A potentiometer reads the angle of a servo's output gear, and any slack between the two shows up as position error. This small part joins them.

Datum: the gear's lower end face, z = 0, with z upward into the gear. The gear has a socket there, 3.7 mm across with two flats 2.9 mm apart, 3.2 mm deep. The potentiometer's 2.4 mm shaft comes from below and has a flat tab, 1.2 mm thick, from z = −0.8 to 2.8. Below the gear the part turns in a fixed hole of 5.04 mm, and the potentiometer's bush ends at z = −0.8.

The part goes into the gear first. The gear is then lowered over the tab, which nobody can see at that moment. The torque is only the sensor's drag, at up to 60 rpm both ways. We need 50,000 a year; they run at −20 to 60 °C.

No play at either joint means a press fit at both, in something that yields a little: PA6, injection moulded.

The body follows the socket with 0.05 mm of press, at 3.75 mm across and 2.95 over the flats. It is 3 mm long, so it doesn't bottom in the 3.2 mm socket, and its top edge is chamfered to start the press.

A plain slot tight on the tab would need a close tolerance over its whole face. Instead the slot is loose, 2.5 x 1.3 mm, and four small round ribs narrow it to 1.12. The 1.2 mm tab crushes each by about 0.04 mm, which takes up the scatter of both parts.

Since the tab is met blind, the slot's mouth opens into a funnel of 3.1 x 1.9 mm. A flange 0.6 mm thick stops on the gear's end and stays 0.2 mm above the sensor's bush. It is 4.6 mm across, with flats that leave room for the mould's gate.

The model, in CadQuery:

```python
"""Sensor key. Its flange stops on the output gear's end, at z = 0."""

import math

import cadquery as cq

LEAD_IN = 0.3
SOCKET = (3.7, 2.9)
KEY_PRESS = 0.05
KEY_L, KEY_FLANGE, KEY_FLANGE_T = 3, (4.6, 3.6), 0.6  # the flange's flats leave room for the gate
KEY_SLOT_ROOM, KEY_RIB_R, KEY_RIB_PITCH, KEY_RIB_PRESS = 0.1, 0.3, 1.4, 0.08
POT_SHAFT_D = 2.4
POT_TAB_T = 1.2


def flatted(d, across, z=0):
    """A circle with two flats along x."""
    x, y = math.sqrt(d**2 - across**2) / 2, across / 2
    return (
        cq.Workplane("XY", origin=(0, 0, z))
        .moveTo(-x, -y)
        .lineTo(x, -y)
        .threePointArc((d / 2, 0), (x, y))
        .lineTo(-x, y)
        .threePointArc((-d / 2, 0), (-x, -y))
        .close()
    )


slot_size = (POT_SHAFT_D + KEY_SLOT_ROOM, POT_TAB_T + KEY_SLOT_ROOM)
ribs = (
    cq.Workplane("XY")
    .rarray(KEY_RIB_PITCH, POT_TAB_T - KEY_RIB_PRESS + 2 * KEY_RIB_R, 2, 2)
    .circle(KEY_RIB_R)
    .extrude(KEY_L, both=True)
)
slot = flatted(*slot_size).extrude(KEY_L, both=True).cut(ribs)
slot_lead_in = flatted(*[size + 2 * LEAD_IN for size in slot_size], z=-KEY_FLANGE_T).extrude(2 * LEAD_IN, taper=40)

key = (
    flatted(*[size + KEY_PRESS for size in SOCKET])
    .extrude(KEY_L)
    .faces(">Z")
    .edges()
    .chamfer(LEAD_IN)
    .union(flatted(*KEY_FLANGE).extrude(-KEY_FLANGE_T))
    .cut(slot)
    .cut(slot_lead_in)
)

result = key
```
